A sewer robot's wheels are linked by a row of spur gears between its hull and a side cover. This part carries one idler gear's bearing. Distances count outward from the hull's face.

- Hull: a blind hole, 8 mm across and 5.3 deep.
- Bearing: 8 x 16 x 5, inner ring 10.6 across, standing from 0.5 to 5.5 mm. Its inner ring must not creep.
- Cover: an 8 mm hole, 2.6 deep, that starts at 5.55 mm. The cover is pushed on last, by hand, and must seat on the hull.
- Load: two gear meshes on opposite sides push the same way with 212 N each.
- The room is greased, sealed and dry.
- 800 a year.

The two meshes add up to 424 N across the pin, but the supports stand only 5.55 mm apart. Taken as a simple beam, that is 424 × 5.55 / 4 = 588 N mm, or 12 MPa in an 8 mm round. Strength decides nothing, so I turn the pin from 303, which cuts freely and won't rust before assembly.

The fits matter more. The bearing seat is 8.006 mm, which grips the inner ring. Both ends are 7.98, so they slide into hull and cover. A collar 10 mm across and 0.5 thick sets the bearing off the hull and touches only its inner ring.

The ends stop at least 0.3 mm short of the bottom of either hole, so the cover seats on the hull and not on the pin. Both are chamfered 0.4 to find their holes.

The model, in CadQuery:

```python
"""Idler pin, drawn along z. The hull's face lies at z = 40.5, and +z points outward to the cover."""

import cadquery as cq

JOURNAL_FIT = 0.006
HULL_X = 40.5
GEAR_IN = 41
GEAR_W = 5


def journal(d):
    """The radius of a shaft that grips a ring of bore d."""
    return (d + JOURNAL_FIT) / 2


IDLER_PIN = [
    (0, 35.5),
    (3.99, 35.5),
    (3.99, HULL_X),
    (5, HULL_X),
    (5, GEAR_IN),
    (journal(8), GEAR_IN),
    (journal(8), GEAR_IN + GEAR_W - 0.3),
    (3.99, GEAR_IN + GEAR_W),
    (3.99, 48.3),
    (0, 48.3),
]


def make_idler_pin():
    return (
        cq.Workplane("XZ")
        .polyline(IDLER_PIN)
        .close()
        .revolve(360, (0, 0, 0), (0, 1, 0))
        .faces("<Z or >Z")
        .edges()
        .chamfer(0.4)
    )


result = make_idler_pin()
```
